The back of a network jack, 1,000,000 a year and UL 94 V-0, closes over a 14 x 17.1 mm board, 1.6 ± 0.16 mm thick, and supports eight wire terminals while an installer punches wires in from behind. From the middle of the jack's lower front edge (x across, y back, z up), the board lies from y = 16.7 to 18.3 and z = 1.15 to 18.25, with a notch 5 mm high and 0.8 mm deep in each side, centred at z = 9, and eight contact tails stand 0.6 mm out of its back at z = 11.8 and 13.6, within x = ±3.8; the terminals, 2.6 x 0.38 mm, reach y = 26.1 at x = ±2.65 and ±5.75 in rows at z = 3.35 and 16.25, and their forks seat wires of 0.8 to 1.2 mm insulation on a floor at y = 23.6. It joins a front housing, 16.5 mm wide, through side windows from y = 13.95 to 15.1 centred at z = 9, and each row holds a push-on cap by a 2 mm wide window from y = 24.1 to 25.7. The front housing ends at y = 16.7, but its roof, 14.2 mm wide, runs on over the board to y = 18.25 above z = 18.4. Its sides are recessed to 14.2 mm across behind y = 13.95, from z = 3.65 to 14.35 there and from 3.3 to 14.7 at y = 16.7, and its floor is cut away 14.4 mm wide up to z = 1.05 behind y = 13.75.

Snap joints on both ends and a flame rating lead to moulded ABS V0, pulled along the towers, with two slides for the features on the rows' outer faces.

Each terminal stands in a well at most 0.6 mm thick behind a flared mouth, so the plastic backs it within about 0.1 mm when the tool strikes. The wire slots flare to 2.1 mm at the mouth. Within 1 mm of the terminal's middle they narrow to 0.7 mm and pinch the insulation, so that movement of the wire doesn't reach the fork.

Two side tongues, 1.1 mm thick, carry barbs that must spread about 0.35 mm. Grooves behind the tongues also free about half the height of the base's side walls, which then bend with them. The barbs leave a little end play, which takes up a thick board. A pip 0.5 mm high on each row, steep toward the front, locks the cap.

The model, in FreeCAD:

```python
"""Rear housing."""

import FreeCAD as App
import Part
from FreeCAD import Vector
from math import radians, tan

WALL = 1
DRAFT = 0.5
SLOPE = tan(radians(DRAFT))
GAP = 0.05
EDGE_R = 0.2
CORNER_R = 0.4
BODY_W, BODY_H, POST_Y, SEAM_Y = 16.5, 19.6, 14, 16.7
FOOT, FOOT_Y, FOOT_TIP_T = 1.2, 13.8, 0.25
BOARD_T = 1.6
BOARD_BACK = SEAM_Y + BOARD_T
BASE_Y, TOWER_Y, TOWER_T, MID_Z, ROW_OFFSET = 20.2, 28.7, 4.4, 9.8, 6.45
ROW_ZS = [MID_Z + ROW_OFFSET, MID_Z - ROW_OFFSET]
SLOT_XS, SLOT_W, SLOT_Y, THROAT_W, MOUTH_W, MOUTH_L = [-5.75, -2.65, 2.65, 5.75], 1, 23.6, 1.7, 2.1, 1
RELIEF_W, RELIEF_DEEP = 2, 0.6
RELIEF_Z = ROW_OFFSET + TOWER_T / 2 - RELIEF_DEEP
TRAY_X, TONGUE_Z, TONGUE_H, TONGUE_TAPER = 7.15, 9, 10.6, 0.35
PIP_W, PIP_Y, PIP_L, PIP_H, PIP_LAND, PIP_LEAN = 1.6, 24.1, 1.4, 0.5, 0.4, 0.1
PINCH_W, PINCH_T, PINCH_Y = 0.7, 2, 27.4  # grips insulation of 0.8 to 1.2
BARB_H, BARB_W, BARB_Y, BARB_LAND, BARB_LEAN = 0.4, 4.4, 14.9, 0.2, 0.1
BARB_WINDOW_H, GROOVE_Z, GROOVE_H, GROOVE_Y = 6.4, 4.5, 10.5, 21
WELL_W, WELL_T, WELL_Y, WELL_LEAD, CORE_W = 2.8, 0.6, 26.4, 0.3, 1
TAIL_ROOM_W, TAIL_ROOM_Z, TAIL_ROOM_H = 9.4, 10.8, 3.8
BLADE_HOLES = [(x, z) for z in ROW_ZS for x in SLOT_XS]


def polygon(points):
    """Makes a flat face from its corners."""
    return Part.Face(Part.makePolygon([*points, points[0]]))


def cutter(corners, r):
    """Extrudes a polygon with its lowest corners rounded, half a tower thick and centred on z = 0."""
    height = TOWER_T / 2
    block = polygon([Vector(x, y, -height / 2) for x, y in corners]).extrude(Vector(0, 0, height))
    lowest = min(y for x, y in corners)
    edges = [
        e for e in block.Edges
        if e.BoundBox.ZLength > height / 2 and abs(e.CenterOfMass.y - lowest) < 1e-4
    ]
    return block.makeFillet(r, edges)


def both_sides(half):
    """Completes corners that are symmetric about their second axis."""
    return half + [(-u, v) for u, v in reversed(half)]


def pad(width, z0, z1, y0, y1, x=0, taper=0):
    """Extrudes a rectangle from y0 to y1, narrowing by the taper."""
    inset = abs(y1 - y0) * tan(radians(taper))
    z0, z1 = sorted((z0, z1))
    x0, x1 = x - width / 2, x + width / 2
    start = (y0, x0, x1, z0, z1)
    end = (y1, x0 + inset, x1 - inset, z0 + inset, z1 - inset)
    (ya, xa0, xa1, za0, za1), (yb, xb0, xb1, zb0, zb1) = sorted((start, end))
    return Part.makeWedge(xa0, ya, za0, zb0, xb0, xa1, yb, za1, zb1, xb1)


def rib(corners, x0, x1):
    """Extrudes a side outline of (y, z) corners from x0 to x1."""
    return polygon([Vector(x0, y, z) for y, z in corners]).extrude(Vector(x1 - x0, 0, 0))


def tongue():
    """Side outline of the rear housing's tongue"""
    tip, root = TONGUE_H / 2, TONGUE_H / 2 + TONGUE_TAPER
    return [(POST_Y, TONGUE_Z - tip), (SEAM_Y, TONGUE_Z - root), (SEAM_Y, TONGUE_Z + root), (POST_Y, TONGUE_Z + tip)]


def wells():
    """Open toward the board: the wells that back the blades, the middle towers' cores, and grooves that let the tongues bend"""
    cores = []
    for x, z in BLADE_HOLES:
        cores.append(pad(WELL_W, z - WELL_T / 2, z + WELL_T / 2, BOARD_BACK, WELL_Y, x=x, taper=DRAFT))
        funnel = [(BOARD_BACK, z - WELL_T / 2 - WELL_LEAD), (BOARD_BACK + WELL_T + 2 * WELL_LEAD, z), (BOARD_BACK, z + WELL_T / 2 + WELL_LEAD)]
        cores.append(rib(funnel, x - WELL_W / 2, x + WELL_W / 2))
    for z in ROW_ZS:
        cores.append(pad(CORE_W, z - CORE_W / 2, z + CORE_W / 2, BOARD_BACK, WELL_Y, taper=DRAFT))
    for side in (-1, 1):
        cores.append(pad(WALL, GROOVE_Z, GROOVE_Z + GROOVE_H, BOARD_BACK, GROOVE_Y, x=side * (TRAY_X - WALL / 2), taper=DRAFT))
    return cores


def barb_windows():
    """The windows behind the barbs"""
    return [
        pad(WALL, TONGUE_Z - BARB_WINDOW_H / 2, TONGUE_Z + BARB_WINDOW_H / 2, BARB_Y - BARB_LEAN, BASE_Y, x=side * (TRAY_X + GAP - WALL / 2), taper=-DRAFT)
        for side in (-1, 1)
    ]


# Base, tower rows, the foot that reaches under the front housing, and the side tongues
housing = pad(BODY_W, -FOOT, BODY_H, SEAM_Y, BASE_Y, taper=DRAFT)
for z in ROW_ZS:
    housing = housing.fuse(pad(BODY_W, z - TOWER_T / 2, z + TOWER_T / 2, SEAM_Y, TOWER_Y, taper=DRAFT))
foot = [(FOOT_Y, -GAP), (FOOT_Y, -FOOT_TIP_T), (SEAM_Y, -FOOT), (SEAM_Y, -GAP)]
housing = housing.fuse(rib(foot, -BODY_W / 2, BODY_W / 2))
housing = housing.fuse(pad(2 * TRAY_X, -GAP, WALL, SEAM_Y, FOOT_Y))
housing = housing.fuse(rib(tongue(), -BODY_W / 2, BODY_W / 2))

# Tray for the board, room for the contacts' tails, and the wells
housing = housing.cut(pad(2 * TRAY_X, WALL, BODY_H + WALL, BOARD_BACK, FOOT_Y, taper=-DRAFT))
housing = housing.cut(pad(TAIL_ROOM_W, TAIL_ROOM_Z, TAIL_ROOM_Z + TAIL_ROOM_H, BOARD_BACK, BASE_Y - WALL))
for core in wells() + barb_windows():
    housing = housing.cut(core)

# Wire slots with flared mouths; on both sides of the blade they narrow to pinch the insulation
slot = cutter(both_sides([(SLOT_W / 2, SLOT_Y), (THROAT_W / 2, TOWER_Y - MOUTH_L), (MOUTH_W / 2, TOWER_Y)]), CORNER_R)
pinch = cutter(both_sides([(PINCH_W / 2, SLOT_Y), (PINCH_W / 2 + (PINCH_Y - SLOT_Y) * SLOPE, PINCH_Y), (MOUTH_W / 2, TOWER_Y)]), EDGE_R)
for z in ROW_ZS:
    for side in (-1, 1):
        for profile, start in ((pinch, 0), (slot, PINCH_T / 2)):
            for x in SLOT_XS:
                housing = housing.cut(profile.translated(Vector(x, 0, z + side * (start + TOWER_T / 4))))

tip_y = BARB_Y - BARB_LEAN / 2
barb = [(TRAY_X + GAP, POST_Y), (TRAY_X - BARB_H, tip_y - BARB_LAND), (TRAY_X - BARB_H, tip_y), (TRAY_X + GAP, tip_y + BARB_LEAN)]
pip = [(PIP_Y, 0), (PIP_Y + PIP_LEAN, PIP_H), (PIP_Y + PIP_LEAN + PIP_LAND, PIP_H), (PIP_Y + PIP_L, 0)]
row_face = ROW_OFFSET + TOWER_T / 2 - (PIP_Y + PIP_L - SEAM_Y) * SLOPE
for side in (-1, 1):
    # Barb on a tongue; its back is steep enough to lock
    barb_face = polygon([Vector(side * x, y, TONGUE_Z - BARB_W / 2) for x, y in barb])
    housing = housing.fuse(barb_face.extrude(Vector(0, 0, BARB_W)))

    # On a row's outer face: reliefs below the slots, and the pip that holds the cap
    for x in SLOT_XS:
        housing = housing.cut(pad(RELIEF_W, MID_Z + side * RELIEF_Z, MID_Z + side * (RELIEF_Z + RELIEF_DEEP), BASE_Y, SLOT_Y + CORNER_R, x=x))
    housing = housing.fuse(rib([(y, MID_Z + side * (row_face + h)) for y, h in pip], -PIP_W / 2, PIP_W / 2))

result = housing.removeSplitter()
Part.show(result)
```
